- Carries the left side of a pupil's drawer, stops it when it is pulled, and lets it out when its front is lifted. 6,000 a year.
- Datum: the cabinet's front face; distances run backward from it.
- Wall: 18 mm plywood with a housing 2 mm deep. There is room from 25 to 420 mm. On most of these walls another runner sits at the same height on the other face.
- Drawer groove: 18.5 mm high, its floor 8.75 mm from the wall face. With the drawer shut, its closed round end is at 25 mm and must meet the runner.
- At the groove's rear, its lower edge forms a heel from 401 to 416 mm. Ahead of the heel that edge is cut away by up to 4 mm.
- The open drawer tips, so the heel presses upward. Travel to the stop: at least 240 mm.
- Loads, with 300 N on the open drawer's front and 5 kg inside: 630 N down near the front end, 445 N up at the heel, and 100 N forward on the stop.
- It must slide easily for years.

Waxed beech slides well on a wooden drawer side and can be waxed again. The strip is 380 mm long and 18 mm high, with 0.5 mm of play in the groove. At 9.5 mm thick it projects 7.5 mm from the wall and leaves 1.25 mm to the groove's floor.

The stop is a notch in the lower edge. Its square face lies 130 mm behind the cabinet's front, so the heel reaches it after 401 - 130 = 271 mm. A ramp 60 mm long leads up to the full 4 mm depth, and guides the heel down again on closing. The root is rounded to 1.5 mm, which leaves about 2.5 mm of square face to hook on.

Two countersunk holes for 3 mm screws sink the heads 0.5 mm, clear of the drawer. They sit at uneven distances from the middle, so the screws miss those of the runner behind. Both ends are round, to suit a routed housing and the groove's end.

The part in CadQuery (millimetres):

```python
"""Left runner. Its front end is +x, its lower edge +y, and the face toward the drawer is z = 0.

The origin is at the runner's middle, 215 mm behind the cabinet's front.
"""

import cadquery as cq

RUNNER_L = 380
RUNNER_H = 18
RUNNER_T = 9.5
RUNNER_HOLES = (-140, 160)  # uneven, so that the screws on the two faces of a partition miss each other
RUNNER_SCREW_D = 3
SCREW_SUNK = 0.5
SCREW_PLAY = 0.5
HOOK_X = 85
HOOK_RAMP = 60
CATCH_DEPTH = 4
CATCH_R = 1.5


def notch(ramp, depth):
    """A notch in an edge along x: its square face is at the origin, and its ramp runs out at x = ramp."""
    return (
        cq.Workplane("XY")
        .polyline([(0, 0), (ramp, 0), (0, depth)])
        .close()
        .extrude(-RUNNER_T)
        .edges("<Y")
        .fillet(CATCH_R)
    )


hand = -1

strip = (
    cq.Workplane("XY")
    .slot2D(RUNNER_L, RUNNER_H)
    .extrude(-RUNNER_T)
    .cut(notch(hand * HOOK_RAMP, -CATCH_DEPTH).translate((-hand * HOOK_X, RUNNER_H / 2, 0)))
    .pushPoints([(x, 0) for x in RUNNER_HOLES])
    .cskHole(RUNNER_SCREW_D + SCREW_PLAY, 2 * (RUNNER_SCREW_D + SCREW_SUNK), 90)
)

result = strip
```
